An air cylinder's rod seal lies in an open seat in the front of its cover. Something has to keep it there.

- The seat is 9 mm wide; the seal is 2 mm high in a 2.2 mm deep seat.
- The cover is held in a 13 mm bore by a circlip whose ring is open to about 10 mm inside, so it can't hold the seal itself.
- The part lies between cover and circlip. The cover's position can be set to suit its thickness.
- The 6 mm rod slides through and must never be touched. At the limits of their tolerances, a full-size rod has 0.12 mm of play in the cover, and the cover 0.13 mm in its own bore.
- Air at 12 bar proof pushes the seal out with 42 N. In a hard stop the cover pushes toward the circlip with 265 N.
- The outside is open to shop air.
- Yearly need: 10,000.

A flat washer is enough, and at 10,000 a year it is stamped in one stroke from 304 strip, which stands the open front of the cylinder without a coating.

The bore centres it: 12.9 mm outside in a 13 mm mouth lets it move only 0.05 mm each way. The hole is 6.6 mm, 0.3 mm clear of the rod all round, because the washer isn't the only part that moves. The rod can lie 0.06 mm aside in the cover and the cover 0.065 mm aside in its bore; with the washer pushed 0.05 mm the other way that makes 0.175 mm. A 6.3 mm hole, 0.15 mm clear all round, could touch the rod by 0.025 mm; at 6.6 mm, 0.125 mm is left for the tolerances of the washer and the mouth. It still covers most of the 9 mm seat, and the seal's heel has a flat face to lean on.

It is 1 mm thick. The 265 N from the cover passes straight through its outer band into the circlip as compression. Only the seal's 42 N bends it, over the short step from the seal to the circlip's inner edge. Stamping leaves a burr on one face, which could cut the seal's heel, so the washers are tumbled until it is gone. Both faces are then alike, so it can't be fitted the wrong way round.

The model, in FreeCAD:

```python
"""Seal retainer 12. Lies under the front circlip, centred by the bore's mouth.

The hole stays clear of the rod, however rod, cover and washer lie in their play.
"""

import FreeCAD as App
import Part
from FreeCAD import Vector

rod_d = 6
mouth_d = 13  # seat of cover flange and circlip
retainer_t = 1
ROD_PLAY = 0.1
RETAINER_PLAY = 0.6  # on the diameter: rod, cover and washer can together lie 0.175 aside

outer_d = mouth_d - ROD_PLAY
inner_d = rod_d + RETAINER_PLAY
length = retainer_t

part = Part.makeCylinder(outer_d / 2, length)
hole = Part.makeCylinder(inner_d / 2, length + 2, Vector(0, 0, -1))

result = part.cut(hole)
Part.show(result)
```
